A submarine's equipment tray slides in from the stern. Until its deck enters the grooves of two rails, something must carry it at their height.
- The tray weighs about 1.7 kg. Its PVC deck is 6 mm thick, with its underside 4 mm below the hull's axis, and may be grooved up to 2 mm deep.
- The only support on the way in is a ring land of 106 mm bore, 3 mm long, 31 to 34 mm aft of the rails' mouths.
- Carry the deck from when its nose reaches the rails until the nose is 40 mm inside them.
- Under the deck, a battery with straps takes up 31 mm to each side of the middle; the rails begin at 44 mm.
- A frame ends 1.5 mm behind the deck's nose.
- Two a year.

Each runner is a plain blade, milled from PVC sheet so that it can be cemented into a groove in the deck. It is 4 mm thick and stands 36.5 mm from the middle, between straps and rails.

Height follows from the land. The outer lower corner lies 38.5 mm out and 36 mm down, a radius of 52.7 mm against the land's 53. So the blade hangs 32 mm below the deck, plus 1.5 mm in its groove.

Length follows from the journey. The land must meet the flat edge from 31 to 74 mm behind the deck's nose. The flat runs from 25.5 to 78.5 mm, with a few millimetres to spare at each end.

At both ends a ramp, 11 mm long and 8 high, lifts the blade onto the land, going in or coming out. The two share 17 N, which is nothing for this section.

CAD program (build123d, mm):

```python
"""Runner. Hangs from the deck's underside, at z = 0, with a ramp at each end.

x runs aft, with the deck's nose at x = -149.5; y = 0 is the middle of the blade's thickness.
"""

import math
from build123d import *

FLANGE_BORE = 106
DECK_TOP = 2
DECK_T = 6
FRAME_D = FLANGE_BORE - 0.6
FRAME_GROOVE = 1.5
RUNNER_X, RUNNER_Y, RUNNER_T, RUNNER_RAMP = (-135, -60), 36.5, 4, (11, 8)  # they ride in the stern flange, and carry the deck at the height of the grooves
RUNNER_H = math.sqrt((FRAME_D / 2) ** 2 - (RUNNER_Y + RUNNER_T / 2) ** 2) + DECK_TOP - DECK_T

(nose, tail), (run, rise) = RUNNER_X, RUNNER_RAMP
with BuildPart() as runner:
    with BuildSketch(Plane.XZ):
        Polygon((nose, FRAME_GROOVE), (nose, rise - RUNNER_H), (nose + run, -RUNNER_H), (tail - run, -RUNNER_H), (tail, rise - RUNNER_H), (tail, FRAME_GROOVE), align=None)
    extrude(amount=RUNNER_T / 2, both=True)

result = runner.part
```
